Keep two ball bearings apart on a fixed axle in a pool cleaner's wheel. The axle is 8 mm across. The bearings' inner races are 11.2 mm outside, and their facing sides must stay 35.5 mm apart.

A screw in the axle's end clamps the races and this part in one stack; allow 500 N. Nothing in the stack turns. The wheel's hub does turn round it at 32 rpm, with a bore of 15 mm at its narrowest. The outer races turn too and must not be touched.

Everything is flooded with chlorinated water that carries sand. Two go into each cleaner, which makes 80,000 a year.

Only the length matters much here, so I look for stock that needs nothing but a cut: extruded acetal tube, 11 mm outside with a 1.4 mm wall, sawn to 35.5 mm. No mould is needed, and the cut faces come out square without draft.

The outside stays 0.2 mm under the inner races, so the ends press on them alone and not on the turning outer races. It also leaves 2 mm all round to the hub for sand to wash through. The 8.2 mm bore slips over the axle.

The ring's area is 42 mm², so a clamping force of 500 N presses it with 12 MPa, which acetal stands. It doesn't corrode against the stainless axle either.

The model, in CadQuery:

```python
"""Bearing sleeve."""

import cadquery as cq

RIGHT_X = 75
BEARING_W = 6
HUB_BEARING = 14  # the outer bearing's seat, from the tyre's inner face
SPROCKET_BEARING_X = 47.5
SPACER_D, SPACER_WALL, SPACER_L = 11, 1.4, RIGHT_X + HUB_BEARING - SPROCKET_BEARING_X - BEARING_W  # between a wheel's two bearings
outer = SPACER_D / 2
inner = SPACER_D / 2 - SPACER_WALL
length = SPACER_L

result = cq.Workplane("XY").circle(outer).circle(inner).extrude(length)
```
